Signal cables on a servo motor's electronics case are tied down so that a tug never reaches their plugs. This is the anchor for one cable tie.

- Sits on a lid of 1.5 mm steel sheet, which may have an opening of up to 8 × 4 mm for it.
- Takes a tie up to 3.6 mm wide.
- Holds 30 N in any direction.
- May rise 7 mm above the lid. Below the lid 2 mm is free, and 7 mm to either side of the anchor's centre.
- No sharp edge towards the tie; indoor use.
- Two go on each motor, so 20,000 a year.

An upward tug should not hang on a weld. So the anchor is a hat-shaped strap put in from below: its feet lie under the lid and press against it when the cable pulls up. It is DC01 strip, 3 × 1.2 mm, blanked and formed, then spot-welded to the steel lid.

The strap is 6.4 mm wide over its legs and rises 5.5 mm above the lid. The opening left for the tie is 4 × 4.3 mm. The top bends have a 1 mm inside radius, and tumbling takes the sharpness off the cut edges.

In a pull in line with the feet, each leg takes 15 N at about 7 mm, and the top bar shares the bending: 0.55 × 15 × 7 = 58 N mm on 0.72 mm³, or 80 MPa. DC01 yields from about 140 MPa. A pull across the feet is worse: it twists each with 15 × 7 = 105 N mm, or about 95 MPa in shear, where the softest DC01 yields at about 80. That case has to be tested.

The feet reach 3 mm beyond the legs. After the 0.6 mm bend, 2.4 mm of each lies flat for the weld.

The model, in build123d:

```python
"""Tie loop. A hat-shaped strap that stands up through the lid; z = 0 is the lid's underside."""

from build123d import *

LID_T = 1.5
LOOP_L, LOOP_W, LOOP_H, LOOP_T, LOOP_R, LOOP_FOOT_R, LOOP_FOOT = 6.4, 3, 5.5, 1.2, 1, 0.6, 3

leg, top = (LOOP_L - LOOP_T) / 2, LID_T + LOOP_H - LOOP_T / 2
end = LOOP_L / 2 + LOOP_FOOT
with BuildPart() as loop:
    with BuildSketch(Plane.XZ):
        with BuildLine():
            FilletPolyline((-end, -LOOP_T / 2), (-leg, -LOOP_T / 2), (-leg, top / 2), radius=LOOP_FOOT_R + LOOP_T / 2)
            FilletPolyline((-leg, top / 2), (-leg, top), (leg, top), (leg, top / 2), radius=LOOP_R + LOOP_T / 2)
            FilletPolyline((leg, top / 2), (leg, -LOOP_T / 2), (end, -LOOP_T / 2), radius=LOOP_FOOT_R + LOOP_T / 2)
        trace(line_width=LOOP_T)
    extrude(amount=LOOP_W / 2, dir=(0, 1, 0), both=True)

result = loop.part
```
